Data leads on a mobile robot climb inside the open slots of its 40 x 40 mm posts, and five of these stretches on each cart, 500 a year, need closing so that nobody's sleeve or cloth catches a lead. Each stretch is 330 mm high between a rail below and a rail above; the slot is 8.2 mm wide through a 2.5 mm lip, 9 mm at the chamfered face, and 21 mm wide behind, and one 4 mm lead lies in it with its middle 7 mm below the post's face. The lead enters and leaves within the last 25 mm at each end and must not be pinched there, and a technician must be able to take the piece off by hand and put it back.

The cover is 280 mm long, 330 less 25 at each end, so the lead bends out of the slot without touching it.

Its section is a thin strip with two legs. The strip is 11 mm wide and overlaps the chamfered mouth by 1 mm on each side; it thins from 0.8 to 0.4 mm at the edges, which leaves little for a cloth to catch. The legs are 0.7 mm thick, and barbs 0.5 mm proud snap behind the 2.5 mm lips. They end 4.3 mm deep, and the lead begins at 5, so they don't press on it.

The barbs' shoulders slope at 45 degrees, from the leg at 2.5 mm deep to the barb's tip at 3 mm, so that a pull on the cover's end draws the legs inward. Square shoulders would catch 0.5 mm behind each lip, and no finger reaches the legs inside the slot to press them together, so the cover couldn't be counted on to come off by hand. With polypropylene at 1300 MPa, leg and strip together give the 0.5 mm at about 0.6 N per mm of length. On the slope, with a friction of 0.3, that takes a pull of 0.6 x 1.3 / 0.7 = 1.1 N per mm at each leg, or 2.2 N at both. Lifted at its end, the cover lets go over some 15 mm at a time, at half that force on average: 2.2 x 15 / 2 = 17 N, which a hand can pull.

Polypropylene bends often without cracking, which a cover that is pulled off for service needs. The section is constant, so it is extruded and cut to length.

CAD program (CadQuery, mm):

```python
"""Cable cover."""

import cadquery as cq

POST_L = 800
RAIL = 20
UNDER = 152
TOP = UNDER + POST_L
SHELVES = {"bottom": (UNDER + RAIL, 2), "middle": (UNDER + POST_L / 2, 3), "top": (TOP - RAIL, 2)}  # height of the rails' middle, slots in a side
MID_UNDER = SHELVES["middle"][0] - 1.5 * RAIL
OPENING = MID_UNDER - UNDER - 2 * RAIL
SLOT8 = dict(mouth=8.2, lip=2.5, wide=21, wall=8, deep=12.5, lead=0.4)  # 40 series light profile, slot 8
COVER_W, COVER_T, COVER_LEG, COVER_GAP = 11, 0.8, 0.7, 25
BARB, BARB_L = 0.5, 1.8  # how far a barb stands out from its leg, and its length into the slot
LOW_CAP = dict(out=37, r=26, crease=33, end=58, end_out=24, high=41)


def both(points):
    """A half outline and its mirror image about the second axis."""
    return [*points, *[(-a, b) for a, b in reversed(points)]]


def cover_section(slot=SLOT8, wide=COVER_W):
    """y is outward from the profile's face; the barbs snap behind the lips of the slot, and their shoulders slope at 45 degrees so that a pull frees them."""
    leg, lip = slot["mouth"] / 2, slot["lip"]
    return both([
        (leg, COVER_T),
        (wide / 2, COVER_T / 2),
        (wide / 2, 0),
        (leg, 0),
        (leg, -lip),
        (leg + BARB, -lip - BARB),
        (leg - COVER_LEG / 2, -lip - BARB_L),
        (leg - COVER_LEG, -lip - BARB_L),
        (leg - COVER_LEG, 0),
    ])


COVER_L = {"outer": POST_L - 2 * RAIL - LOW_CAP["high"] - 1, "inner": OPENING - 1, "cable": OPENING - 2 * COVER_GAP}
section = cover_section()
length = COVER_L["cable"]

result = cq.Workplane("XY").workplane(offset=-length / 2).polyline(section).close().extrude(length)
```
